Please draw the rear wall of a small electronics box, 157 mm wide and 87 mm high. Datum: middle of the lower edge. All neighbours are 3 mm sheet.

- Side walls: inner faces at x = ±75.5, with tabs 12 high centred at z = 22.5, 43.5 and 64.5, flush outside.
- Floor: underside at z = 2.5, with tabs 32 long at x = -45.5, 0 and 45.5.
- Lid: underside at z = 81, with tabs 6 long at x = -32, 18 and 68. It drops in 6.5 mm to the left, then slides right, and must not lift. The box hangs from it: up to 2 N a tab.
- A latch 6.2 wide fills the space left of the first tab. Its catches need an edge at z = 72.
- Corner screws, 2 mm: x = -72.5 at z = 8.5 and 73; x = 72.5 at z = 13.5 and 78.
- USB socket, 12 x 11, centred at x = -1.9, z = 16.9.

Nothing needs to be seen through it. 4,000 a year.

Everything here is a flat outline with holes, so the panel is cut by laser from 3 mm plywood, like its neighbours in thickness. Slots for the floor and side tabs have 0.15 mm of play at each end of a tab.

The lid needs a drop and a slide, so each notch is L-shaped. The tab enters at the left and ends under a hook that covers its full 6 mm, with 0.3 mm above it. The hook is 2.7 mm high. At 2 N and a lever of 3.5 mm it sees 7 / (3 x 2.7² / 6) = 1.9 MPa, which is little for plywood. Its inner corner is rounded by 1 mm and its tip bevelled to lead the tab in.

The latch gets a 7 x 3 mm hole with its upper edge at z = 72. The USB opening is 13 x 12 mm, half a millimetre clear all round. Screw holes are 2.4 mm.

The model, in CadQuery:

```python
"""Back panel, drawn lying flat: the brief's z is y here, from the same datum. The outer face is at z = 0 and the thickness runs into the box."""

import cadquery as cq

BOX_L, BOX_W, BOX_H, SHEET = 157, 104, 87, 3
LID_Z, FLOOR_Z, PLAY = BOX_H - 2 * SHEET, 2.5, 0.15  # undersides of the lid and the bottom; play at each side of a tab
IN_X, IN_Y, DECK = BOX_L / 2 - SHEET, BOX_W / 2 - SHEET, FLOOR_Z + SHEET
CORNER_TABS, CORNER_TAB = (22.5, 43.5, 64.5), 12
LONG_TABS = (-45.5, 0, 45.5)
LONG_TAB = 32
LID_TABS, LID_TAB, LID_SLIDE = (-32, 18, 68), 6, 6.5
LATCH_X = LID_TABS[0] - (LID_TAB + LID_SLIDE + PLAY) / 2
BRACKET_STEP = 5.5
BRACKET_HOLE = 3
BRACKET_LEVELS = (DECK, LID_Z - 2 * BRACKET_STEP)
NUB_DROP = 10.5
CATCH_HOLE = (7, 3)
CLEAR_D = 2.4
PANEL_R, HOOK_PLAY, HOOK_R = 1, 0.3, 1
BACK = 1
TAPE = (134, 38, 1.5)
BASE_FLOOR = 1
BASE_POSTS = 1.8
SHELF = DECK + TAPE[2]
UNO_Z = SHELF + BASE_FLOOR + BASE_POSTS
PCB_T = 1.6
UNO_AT = (-13.3, 5.7)
USB_X = 11.4
USB_PORT = (13, 12)
LEAD_IN = 0.4


def bracket_places():
    """A bracket is the same in every corner, turned about the upright; its lower screw comes through one wall and its upper screw through the other."""
    corners = [(-IN_X, -IN_Y, 0), (IN_X, -IN_Y, 90), (IN_X, IN_Y, 180), (-IN_X, IN_Y, 270)]
    return [cq.Location((x, y, z), (0, 0, 1), turn) for z in BRACKET_LEVELS for x, y, turn in corners]


def bracket_screws():
    lower, upper = (-SHEET, BRACKET_HOLE, BRACKET_HOLE), (BRACKET_HOLE, -SHEET, 2 * BRACKET_STEP - BRACKET_HOLE)
    return [(place * cq.Location(screw)).toTuple()[0] for place in bracket_places() for screw in (lower, upper)]


def screw_holes(axis, side):
    """The screw holes of the wall that looks that way, in the wall's own plane."""
    return [(p[1 - axis], p[2]) for p in bracket_screws() if abs(p[axis] - side * (BOX_L, BOX_W)[axis] / 2) < 0.01]


part = (
    cq.Workplane("XY")
    .box(BOX_L, BOX_H, SHEET, centered=(True, False, False))
    .edges("|Z")
    .fillet(PANEL_R)
    .pushPoints([(x * BOX_L / 2, z) for x in (-1, 1) for z in CORNER_TABS])
    .rect(2 * SHEET, CORNER_TAB + 2 * PLAY)
    .cutBlind(SHEET)
    .pushPoints([(x, FLOOR_Z + SHEET / 2 + PLAY) for x in LONG_TABS])
    .rect(LONG_TAB + 2 * PLAY, SHEET + 2 * PLAY)
    .cutBlind(SHEET)
)

for x in LID_TABS:  # a lid tab drops into the notch and slides under the hook
    left, right, roof = x - LID_TAB / 2 - LID_SLIDE - PLAY, x + LID_TAB / 2 + HOOK_R / 2, LID_Z + SHEET + HOOK_PLAY
    hook = x - LID_TAB / 2
    notch = (
        cq.Workplane("XY")
        .moveTo(left, LID_Z)
        .lineTo(right, LID_Z)
        .lineTo(right, roof - HOOK_R)
        .tangentArcPoint((right - HOOK_R, roof), relative=False)
        .lineTo(hook + LEAD_IN, roof)
        .lineTo(hook, roof + LEAD_IN)
        .lineTo(hook, BOX_H - 1)
        .lineTo(hook + 1, BOX_H)
        .lineTo(left - 1, BOX_H)
        .lineTo(left, BOX_H - 1)
        .close()
        .extrude(SHEET)
    )
    part = part.cut(notch)

result = (
    part.pushPoints(screw_holes(1, BACK))
    .circle(CLEAR_D / 2)
    .cutBlind(SHEET)
    .pushPoints([(UNO_AT[0] + USB_X, UNO_Z + PCB_T + 5.5)])
    .rect(*USB_PORT)
    .cutBlind(SHEET)
    .pushPoints([(LATCH_X, LID_Z - NUB_DROP)])
    .rect(*CATCH_HOLE)
    .cutBlind(SHEET)
)
```
